- Fixed body of a robot joint: holds the motor and ties the gear to the arm link.
- Datum: face against the gear, z = 0, rear positive; a link bolt at 0°.
- Gear: brim bore 52 mm; 12 M2 screws on a 63 mm circle reach 3 mm in; 12 M3 link bolts on a 64 mm circle alternate with them. Its hat, 34 mm inside, surrounds the housing's front end.
- Link: face at z = 5, bore 60 mm H7.
- Ball bearing 17 × 23 × 4 mm, z −7.5 to −3.5, held by a plate with four M2 screws on a 28.5 mm circle.
- Stator 50 mm, stack z 3 to 11, windings z 0.5 to 13.5 and 47.2 mm across; locating tab 2.8 mm wide at radius 24.5 mm, 120°.
- Rear carrier: 58 mm register, z 14 to 18, with a 0.5 mm shield plate between carrier and housing; on a 53.6 mm circle three M2 from 24.5°, 2 mm dowel at 174.5°. Cover: three M2 from 84.5° on 54.5 mm.
- Rim, z 2.5: 24 radial M2 threads from 7.5°, three of them with screws 2.5 mm long; 1 mm holes at 258.5° and 281.5°.
- Load, gear to link: 66 N m with 60 N m of tilt. Grease in front.
- 1,500 a year.

The bearing, stator and carrier must share one axis, so I turn the body from 7075-T6 bar, then drill and tap it. The bearing seat is H6, the stator seat and the register H7.

The 66 N m goes straight through a 5 mm flange clamped between gear and link. The web behind the gear carries only the front bearing's load, so 1.6 mm is enough. A 32.6 mm hub carries the bearing forward into the gear's hat with 0.7 mm of clearance all round.

The barrel wall is 5 mm at the stator, which leaves 0.8 mm between the carrier's threads and the stator seat. At the register it thins to 1 mm. A 3 mm groove takes the stator's tab.

The plate's threads are blind, so grease cannot creep through them to the motor. The plate stands 0.15 mm off the hub so that it clamps the bearing; flange sealant round its spigot shuts that gap. The rim also has 24 radial M2 threads and two 1 mm holes.

CAD program (CadQuery, mm):

```python
"""Housing. Its z = 0 is the hub's front end, 8.4 mm in front of the brief's datum; rear is positive.
The Z_ constants count from the joint's output face, 35 mm in front of that datum."""

from math import cos, radians, sin
import cadquery as cq

Z_FLANGE = 35
Z_BARREL = 40
Z_SEAM = 53
Z_FRONT_BEARING = 27.5
Z_FLOOR = 35.3
Z_STACK = 38
Z_SHIELD = 49
LEAD_IN = 0.3
SLIP = 0.02
FLANGE_D, BARREL_D, FLANGE_EDGE = 70, 60, 0.5
LINK_CIRCLE, LINK_HOLES, LINK_HOLE, LINK_MOUTH = 64, 12, 3.2, 3.5  # M3 bolts pass from the front through ring, brim and flange into the link
RIM_HOLES = 24
RIM_FIRST = 7.5
Z_RIM_HOLES = 37.5
RIM_DEPTH = 3.8
RIM_MOUTH = 2.4
PIN_HOLES, PIN_HOLE_D, PIN_HOLE_DEPTH = (258.5, 281.5), 1, 1.5
GEAR_CIRCLE = 63
GEAR_SCREWS = 12
GEAR_FIRST = 15
GEAR_DEPTH = 4.3
BRIM_PILOT_D, BRIM_PILOT_H, HUB_D, Z_HUB = 52, 1.3, 32.6, 26.6
REGISTER_D, STACK_SHOULDER_D = 58, 47.6
TAB_ANGLE, TAB_R, TAB_GROOVE = 120, 24.5, 3  # a tab on the stator runs in this groove and sets the place of its leads
RETAINER_CIRCLE = 28.5
RETAINER_SCREWS = 4
RETAINER_DEPTH = 5.3
CARRIER_CIRCLE = 53.6
CARRIER_FIRST = 24.5
REAR_DEPTH = 6.2
DOWEL_ANGLE = 174.5
DOWEL_SEAT = 2.05
DOWEL_SUNK = 3
COVER_CIRCLE = 54.5
COVER_FIRST = 84.5
STATOR_D = 50
ROTOR_BEARING = (17, 23, 4)
OUTER_SHOULDER = 21.4
Z_ROTOR_HUB = Z_FRONT_BEARING + ROTOR_BEARING[2]


def polar(r, angle):
    return (r * cos(radians(angle)), r * sin(radians(angle)))


def circle_of(d, count, first=0):
    return [polar(d / 2, first + 360 * k / count) for k in range(count)]


LINK_AT = circle_of(LINK_CIRCLE, LINK_HOLES)
GEAR_AT = circle_of(GEAR_CIRCLE, GEAR_SCREWS, GEAR_FIRST)
RIM_ANGLES = [RIM_FIRST + 360 * k / RIM_HOLES for k in range(RIM_HOLES)]
RETAINER_AT = circle_of(RETAINER_CIRCLE, RETAINER_SCREWS, 45)
COVER_AT = circle_of(COVER_CIRCLE, 3, COVER_FIRST)
CARRIER_AT = circle_of(CARRIER_CIRCLE, 3, CARRIER_FIRST)
DOWEL_AT = polar(CARRIER_CIRCLE / 2, DOWEL_ANGLE)
TAB_AT = polar(TAB_R, TAB_ANGLE)


def outline(base, *corners):
    """Half section of a round piece as (radius, height above base). A corner is (diameter, height) or (diameter, height, chamfer)."""
    raw, points = [cq.Vector(c[0] / 2, c[1] - base) for c in corners], []
    for k, corner in enumerate(corners):
        ends = [raw[k] + (raw[j % len(raw)] - raw[k]).normalized() * corner[2] for j in (k - 1, k + 1)] if len(corner) == 3 else [raw[k]]
        points += [(p.x, p.y) for p in ends]
    return points


HOUSING = outline(
    Z_HUB, (ROTOR_BEARING[1], Z_HUB, LEAD_IN), (HUB_D, Z_HUB, LEAD_IN), (HUB_D, Z_FLANGE - BRIM_PILOT_H),
    (BRIM_PILOT_D - SLIP, Z_FLANGE - BRIM_PILOT_H, LEAD_IN), (BRIM_PILOT_D - SLIP, Z_FLANGE), (FLANGE_D, Z_FLANGE, LEAD_IN),
    (FLANGE_D, Z_BARREL, FLANGE_EDGE), (BARREL_D, Z_BARREL), (BARREL_D, Z_SEAM, 0.15), (REGISTER_D, Z_SEAM, LEAD_IN),
    (REGISTER_D, Z_SHIELD), (STATOR_D, Z_SHIELD, LEAD_IN), (STATOR_D, Z_STACK), (STACK_SHOULDER_D, Z_STACK), (STACK_SHOULDER_D, Z_FLOOR),
    (OUTER_SHOULDER, Z_FLOOR), (OUTER_SHOULDER, Z_ROTOR_HUB), (ROTOR_BEARING[1], Z_ROTOR_HUB))

barrel_plane = cq.Workplane("XY", origin=(0, 0, Z_BARREL - Z_HUB))
shield_plane = cq.Workplane("XY", origin=(0, 0, Z_SHIELD - Z_HUB))
flange_plane = cq.Workplane("XY", origin=(0, 0, Z_FLANGE - Z_HUB))
hub_plane = cq.Workplane("XY")

housing = (
    cq.Workplane("XZ").polyline(HOUSING).close().revolve(360, (0, 0, 0), (0, 1, 0))
    .copyWorkplane(barrel_plane)
    .pushPoints(LINK_AT).cskHole(LINK_HOLE, LINK_MOUTH, 118, Z_BARREL - Z_FLANGE)
    .copyWorkplane(shield_plane)
    .pushPoints([TAB_AT]).circle(TAB_GROOVE / 2).cutBlind(-(Z_SHIELD - Z_STACK))
    .copyWorkplane(flange_plane)
    .pushPoints(GEAR_AT).circle(2 / 2).cutBlind(GEAR_DEPTH)
    .copyWorkplane(hub_plane)
    .pushPoints(RETAINER_AT).circle(2 / 2).cutBlind(RETAINER_DEPTH)
    .copyWorkplane(shield_plane)
    .pushPoints(COVER_AT + CARRIER_AT).circle(2 / 2).cutBlind(-REAR_DEPTH)
    .copyWorkplane(shield_plane)
    .pushPoints([DOWEL_AT]).circle(DOWEL_SEAT / 2).cutBlind(-DOWEL_SUNK)
)

# Rim hole with its 90 degree mouth, lying along x
rim_hole = (
    cq.Workplane("XZ", origin=(FLANGE_D / 2, 0, Z_RIM_HOLES - Z_HUB))
    .polyline([
        (-RIM_DEPTH, 0), (-RIM_DEPTH, 2 / 2), (2 / 2 - RIM_MOUTH / 2, 2 / 2),
        (0.5, RIM_MOUTH / 2 + 0.5), (0.5, 0)])
    .close()
    .revolve(360, (0, 0, 0), (1, 0, 0))
)
for angle in RIM_ANGLES:
    housing = housing.cut(rim_hole.rotate((0, 0, 0), (0, 0, 1), angle))

pin_hole = (
    cq.Workplane("YZ", origin=(FLANGE_D / 2, 0, Z_RIM_HOLES - Z_HUB))
    .circle(PIN_HOLE_D / 2)
    .extrude(-PIN_HOLE_DEPTH)
)
for angle in PIN_HOLES:
    housing = housing.cut(pin_hole.rotate((0, 0, 0), (0, 0, 1), angle))

result = housing
```
